- First half of a two-part drag arm under a robot's track. A moving foot pulls the arm round, and the arm turns a rotary feed for air and power once a lap.
- Datum: the feed's axis.
- Feed: a flat rotor face, 30 mm across, above the part, with M4 threads 8 mm each side of the axis.
- Elbow: a plastic bush 127 mm from the datum, with a 12.05 mm spigot 5 mm long, to be held fast without screws.
- A 6 mm hose and a 4 mm cable lie on the upper face, held by one 4.8 mm cable tie. The tie's outer edge must stay 95 mm from the elbow's axis, or the lines' free loop comes out wrong.
- Nothing may stand out beneath at the tie, since feet pass close by.
- Loads are light: the feed's friction and the lines' stiffness. Wet. 40 a year.

A flat bar between two eyes is all that such light loads ask. I cut it by laser from 5 mm 6061-T6, which matches the length of the bush's spigot, and then drill and ream it in a jig.

The elbow hole is reamed to 12 mm, so the 12.05 mm spigot presses in and stays. Its eye is 20 mm across and leaves 4 mm of metal round the hole. The eye at the feed is 28 mm, just inside the rotor's face, with two 4.5 mm clearance holes for the M4 screws. Between the eyes the bar is 14 mm wide, enough for hose and cable side by side.

The tie's place matters, so it gets a groove across the underside, 5 mm wide and 1 mm deep, centred 29.6 mm from the feed's axis. The tie can't slide along the bar, and it lies flush beneath, out of the way of the feet.

The model, in CadQuery:

```python
"""Feed crank."""

import cadquery as cq

CRANK = 127
DRAG_T = 5
CRANK_W = 14
DRAG_EYE_D = 20
ELBOW_TIE = 95
TIE_W = 4.8
TIE_GROOVE = (5, 1)
CLEARANCE = {3: 3.4, 4: 4.5, 5: 5.5, 6: 6.6, 8: 9, 10: 11, 12: 13}

CRANK_SCREWS = [(0, 8), (0, -8)]
DRUM_SPIGOT = 12
CRANK_TIES = [(CRANK - ELBOW_TIE - TIE_W / 2, 0, 0)]


def drag_bar(length, width, ends, thickness):
    bar = cq.Workplane("XY").center(length / 2, 0).rect(length, width).extrude(thickness)
    for x, d in zip((0, length), ends):
        bar = bar.union(cq.Workplane("XY").center(x, 0).circle(d / 2).extrude(thickness))
    return bar


crank = drag_bar(CRANK, CRANK_W, (28, DRAG_EYE_D), DRAG_T)

tie_grooves = (
    cq.Workplane("XY")
    .pushPoints(CRANK_TIES)
    .box(TIE_GROOVE[0], CRANK_W, TIE_GROOVE[1], centered=(True, True, False))
)
screw_holes = cq.Workplane("XY").pushPoints(CRANK_SCREWS).circle(CLEARANCE[4] / 2).extrude(DRAG_T)
spigot_hole = cq.Workplane("XY").center(CRANK, 0).circle(DRUM_SPIGOT / 2).extrude(DRAG_T)

result = crank.cut(tie_grooves).cut(screw_holes).cut(spigot_hole)
```
